The motor of a small servo needs its pinion, fixed for good on a knurled 1.5 mm shaft that ends 3.6 mm above the motor's face. The pinion drives a wheel of 51 teeth, module 0.3, 20 degrees, shift -0.45, at 9.0 mm centres; the ratio is 5.67:1. That wheel lies 2.05 to 3.05 mm above the motor's face and floats 0.2 mm endwise. The motor's pilot rises 1.2 mm round the shaft. With the pinion on, the motor is fitted through a 4.0 mm hole. Torque is 11.8 mN m at stall and 3 mN m for long periods, at up to 21,000 rpm, in grease. 20,000 a year are needed.

The ratio asks for nine teeth, which is very few. Shifting them outward by 0.45 avoids nearly all undercut and lifts the root circle to 2.22 mm, so 0.38 mm of steel remains over the bore. The tips are 3.5 mm across and pass the 4.0 mm hole with a quarter of a millimetre a side.

The bore is 1.45 mm, so the shaft's knurl bites into it; a key or a grub screw would find no room. At 2.1 mm long, flush with the shaft's end, the pinion stays 0.3 mm above the pilot and overlaps the wheel by 0.55 mm at each end, more than the wheel's float.

The lasting tooth force is 3 / 1.35 = 2.2 N, about 460 MPa of contact stress. Tempered 42CrMo4 lasts at 750 and is still tough enough to be pressed on. It is turned from rod, drilled and hobbed, with no heat treatment afterwards.

The model, in OpenSCAD:

```openscad
// Motor pinion. It stands on z = 0, which is 1.5 above the motor's face.

$fn = 96;
eps = 0.01;

gear_module = 0.3;
teeth = 9;
shift = 0.45;
tip_d = 3.5;
face = 2.1;
backlash = 0.015;  // its teeth are thinned by this much
PRESSURE_ANGLE = 20;
BREAK = 0.1;
MOTOR_PINION_BORE = 1.45;
arc_steps = 12;

pitch_r = gear_module * teeth / 2;

function polar(r, angle) = r * [cos(angle), sin(angle)];

// Points of the arc from a through b to c, without c itself
function arc(a, b, c) =
    let (
        u = b - a,
        v = c - a,
        centre = a + [v.y * (u * u) - u.y * (v * v), u.x * (v * v) - v.x * (u * u)] / (2 * cross(u, v)),
        sweep = 2 * atan2(cross(u, c - b), u * (c - b)),
        s = a - centre
    )
    [for (i = [0 : arc_steps - 1])
        let (t = sweep * i / arc_steps)
        centre + [s.x * cos(t) - s.y * sin(t), s.x * sin(t) + s.y * cos(t)]];

// Half the angle that a tooth takes up at radius r
function half_tooth(r) =
    let (
        roll = acos(min(pitch_r * cos(PRESSURE_ANGLE) / r, 1)),
        thick = gear_module * (PI / 2 + 2 * shift * tan(PRESSURE_ANGLE)) - backlash
    )
    (thick / (2 * pitch_r) + tan(PRESSURE_ANGLE) - tan(roll)) * 180 / PI - PRESSURE_ANGLE + roll;

// Involute teeth with round roots, a little longer than their blank
module toothed_outline() {
    step = 360 / teeth;
    root_r = pitch_r - gear_module * (1.25 - shift);
    tip_r = tip_d / 2 + 0.01;
    foot_r = max(pitch_r * cos(PRESSURE_ANGLE), root_r + gear_module / 4);
    radii = [foot_r, (foot_r + tip_r) / 2, tip_r];

    polygon([
        for (k = [0 : teeth - 1])
            let (
                rising = [for (r = radii) polar(r, k * step - half_tooth(r))],
                falling = [for (i = [2 : -1 : 0]) polar(radii[i], k * step + half_tooth(radii[i]))],
                tip = [rising[2], polar(tip_r, k * step), falling[0]],
                root = [falling[2], polar(root_r, (k + 0.5) * step),
                        polar(foot_r, (k + 1) * step - half_tooth(foot_r))]
            )
            for (points = [rising, tip, falling, root])
                each arc(points[0], points[1], points[2])
    ]);
}

// A turned section: an outside contour from z = 0 up, closed by a bore with chamfered mouths
function bored(outside, bore, mouth = BREAK) =
    let (top = outside[len(outside) - 1].y, r = bore / 2)
    concat(outside, [[r + mouth, top], [r, top - mouth], [r, mouth], [r + mouth, 0]]);

function chamfered(d, length, chamfer = BREAK) =
    [[d / 2 - chamfer, 0], [d / 2, chamfer], [d / 2, length - chamfer], [d / 2 - chamfer, length]];

section = bored(chamfered(tip_d, face), MOTOR_PINION_BORE);

intersection() {
    rotate_extrude() polygon(section);
    translate([0, 0, -eps]) linear_extrude(face + 2 * eps) toothed_outline();
}
```
